Job: close the gap between a console's top and the wall, and hold an upright crest board. Datum: the middle of the top's rear edge, at its underside.

The top is oak, 40 mm thick there and 606 long, with grain along the edge. It has four 2.8 mm pilots, 24.5 deep, at 85 and 255 mm to each side and 20 up. The wall is 22 mm behind the edge. A panel under the top runs back to the wall at height 0, reaching 272 to each side. The crest, 624 long and 16 thick, sits at height 56, centred 11 mm behind the top's edge. Its tongue is 7.8 thick, 11 deep and 581 long, with rounded roots that widen it to 593 at the shoulder.

A hand may press down on the rail's end with 80 N. Nothing may stand proud of the wall face, and no metal may show from the front. 120 a year; total length up to 700.

The space fixes the thickness at 22 mm and the crest fixes the height at 56 mm. I choose oak with its grain along the wall, so it moves with the top. At 630 mm long it runs 12 mm past the top at each end and 3 mm past the crest.

Four 4 x 45 mm countersunk screws go in from the wall side, with glue. Their heads lie 0.5 mm under the face, which leaves 23.5 mm of screw in the top.

The crest's groove is 600 x 8 mm and 12 mm deep, which leaves 1 mm under the tongue for glue and 7 mm walls on both sides. It stops short of the ends, so it can't be seen, and its ends are round as the cutter leaves them. The groove's floor is 24 mm above the screw axes. The front face's upper and end edges are rounded to 2 mm. The lower one stays square where it meets the panel.

The part in OpenSCAD (millimetres):

```openscad
// Back rail.
//
// The origin is the middle of the rail's underside, 11 mm behind the datum; +Y points to the wall and +Z up.

$fn = 96;

WIDTH = 630;
EDGE_R = 2; // softened edges
RAIL_H = 56;
RAIL_T = 22;
GROOVE_L = 600;
GROOVE_W = 8;
GROOVE_DEPTH = 12;
TOP_T = 40;
RAIL_SCREW_D = 4;
RAIL_CLEAR_D = 4.5;
RAIL_SCREWS_X = [-255, -85, 85, 255];
SINK = 0.5; // countersunk heads lie this far under the face
RAIL_CSINK_D = 2 * (RAIL_SCREW_D + SINK);

eps = 0.01;

// Outline from above, with both front corners rounded
module rail_plan() {
    hull() {
        for (side = [-1, 1])
            translate([side * (WIDTH / 2 - EDGE_R), -RAIL_T / 2 + EDGE_R])
                circle(r = EDGE_R);
        translate([-WIDTH / 2, 0])
            square([WIDTH, RAIL_T / 2]);
    }
}

// Cross-section in Y and Z, with the top front corner rounded
module rail_section() {
    hull() {
        translate([-RAIL_T / 2 + EDGE_R, RAIL_H - EDGE_R])
            circle(r = EDGE_R);
        translate([-RAIL_T / 2, 0])
            square([RAIL_T, RAIL_H - EDGE_R]);
        square([RAIL_T / 2, RAIL_H]);
    }
}

// The softened edges meet in a mitre at the top front corners
module rail_body() {
    intersection() {
        translate([0, 0, -eps])
            linear_extrude(height = RAIL_H + 2 * eps)
                rail_plan();
        rotate([90, 0, 90])
            linear_extrude(height = WIDTH + 2 * eps, center = true)
                rail_section();
    }
}

module groove() {
    translate([0, 0, RAIL_H - GROOVE_DEPTH])
        linear_extrude(height = GROOVE_DEPTH + eps)
            hull()
                for (side = [-1, 1])
                    translate([side * (GROOVE_L - GROOVE_W) / 2, 0])
                        circle(d = GROOVE_W);
}

// Countersunk hole from z = 0 upwards, with a 90 degree head
module screw_hole() {
    translate([0, 0, -eps]) {
        cylinder(h = RAIL_T + 2 * eps, d = RAIL_CLEAR_D);
        cylinder(h = RAIL_CSINK_D / 2 + eps, d1 = RAIL_CSINK_D + 2 * eps, d2 = 0);
    }
}

module rail() {
    difference() {
        rail_body();
        groove();
        for (x = RAIL_SCREWS_X)
            translate([x, RAIL_T / 2, TOP_T / 2])
                rotate([90, 0, 0])
                    screw_hole();
    }
}

rail();
```
